- Driven gear on the slew or pitch axis of a robot's water cannon.
- Datum: the swivel's axis, and the face of the spindle's head that the gear lies against (z 0, gear on the negative side).
- Spindle: 99.9 mm seat. Its head is 138 mm in diameter, with six M6 threads on a 122 mm circle.
- Pinion: bronze, module 2.5, 20 teeth, 20° pressure angle, 16 mm wide, 125 mm from the axis.
- A fixed plate lies below, with its top at z −18.
- Torque on this axis: 95 N m rated, 150 N m peak, at 12°/s.
- Travel: 60° on one axis, 105° on the other. The same gear serves both.
- Damp, sheltered from fire, with occasional grease.
- 120 a year.

Centre distance and pinion fix the ratio: 125 mm at module 2.5 makes 100 teeth together, so this gear has 80 and a pitch diameter of 200 mm.

At 150 N m the teeth carry 1500 N. On a 16 mm face that is about 90 MPa at the root (1500/(16 × 2.5 × 0.43)), fine for stainless 304 at this slow speed. Steel against bronze also avoids two stainless surfaces seizing.

The blank is turned with a 100 mm bore that centres it on the spindle, then drilled and hobbed. A sector would cover the travel, but a full ring hobs in one run, and worn teeth can be turned away by refitting it 180° round: that is 40 whole teeth, so it meshes at the same aim as before.

The gear ends 2 mm above the fixed plate, so screw heads cannot stand out there. The six holes are countersunk from that side.

The part in build123d (millimetres):

```python
"""Swivel gear. Here z 0 is the face toward the fixed plate; the spindle's head lies against the face at z 16, the brief's z 0."""

from math import acos, cos, degrees, pi, radians, sin, tan
from build123d import *

SIDES = (1, -1)  # the two flanks of a tooth, anticlockwise one first
CUT = Mode.SUBTRACT
EDGE = 0.5  # chamfer on turned edges
CLEAR = {3: 3.4, 4: 4.5, 5: 5.5, 6: 6.6, 8: 9, 10: 11, 12: 13.5, 16: 18}  # ISO 273


def polar(start, length, angle):
    return start[0] + length * cos(radians(angle)), start[1] + length * sin(radians(angle))


def ring_of(diameter, count, start=0):
    return [polar((0, 0), diameter / 2, start + 360 * k / count) for k in range(count)]


def outline(points, radius=0):
    """A face with these corners."""
    area = sum(a[0] * b[1] - b[0] * a[1] for a, b in zip(points, [*points[1:], points[0]]))
    with BuildSketch(mode=Mode.PRIVATE) as sketch:
        Polygon(*(points if area > 0 else points[::-1]), align=None)
        if radius:
            fillet(sketch.vertices(), radius)
    return sketch.sketch


def stepped(start, *steps, bore=False, edge=EDGE):
    """A turned contour as (diameter, z) from steps of (diameter, length); edges that stand out are chamfered."""
    points, z, way = [], start, -1 if bore else 1
    for k, (d, length) in enumerate(steps):
        first, last = (not 0 <= n < len(steps) or way * (d - steps[n][0]) > 7 * edge for n in (k - 1, k + 1))
        points += [(d - way * 2 * edge, z), (d, z + edge)] if first else [(d, z)]
        z += length
        points += [(d, z - edge), (d - way * 2 * edge, z)] if last else [(d, z)]
    return points


def half_section(outside, inside=None):
    inside = inside or [(0, outside[0][1]), (0, outside[-1][1])]
    return outline([(d / 2, z) for d, z in [*outside, *inside[::-1]]])


MODULE = 2.5
GEAR_TEETH = 80
GEAR_W = 16
GEAR_BORE = 100
BACKLASH = 0.15
GEAR_SCREWS = ring_of(122, 6)


def turned(outside, inside=None):
    """A round piece from its outer and inner contours (diameter, z)."""
    with BuildPart() as piece:
        with BuildSketch(Plane.XZ):
            add(half_section(outside, inside))
        revolve(axis=Axis.Z)
    return piece.part


def spur_outline(teeth):
    """Involute teeth, 20 degrees; a tooth lies on x."""
    pitch = MODULE * teeth / 2
    base, root, tip = pitch * cos(radians(20)), pitch - 1.25 * MODULE, pitch + MODULE
    unwound = lambda r: degrees(tan(acos(base / r)) - acos(base / r)) if r > base else 0
    half = lambda r: degrees((pi * MODULE / 2 - BACKLASH) / 2 / pitch) + unwound(pitch) - unwound(r)
    start = max(root, base)
    with BuildSketch(mode=Mode.PRIVATE) as sketch:
        with BuildLine():
            for k in range(teeth):
                at = lambda r, way, tooth=k: polar((0, 0), r, 360 * tooth / teeth + way * half(r))
                for way in SIDES:
                    ThreePointArc(at(start, way), at((start + tip) / 2, way), at(tip, way))
                    if start > root:
                        Line(at(root, way), at(start, way))
                Line(at(tip, -1), at(tip, 1))
                Line(at(root, 1), at(root, -1, k + 1))
        make_face()
    return sketch.sketch


GEAR_BLANK = [(MODULE * (GEAR_TEETH + 2), z) for z in (0, GEAR_W)], stepped(0, (GEAR_BORE, GEAR_W), bore=True)
GEAR_SINK = 13.44

with BuildPart() as gear:
    extrude(spur_outline(GEAR_TEETH), amount=GEAR_W, dir=(0, 0, 1))
    add(turned(GEAR_BLANK[1]), mode=CUT)
    with Locations(Rot(180, 0, 0)), Locations(*GEAR_SCREWS):
        CounterSinkHole(CLEAR[6] / 2, GEAR_SINK / 2, counter_sink_angle=90)

result = gear.part
```
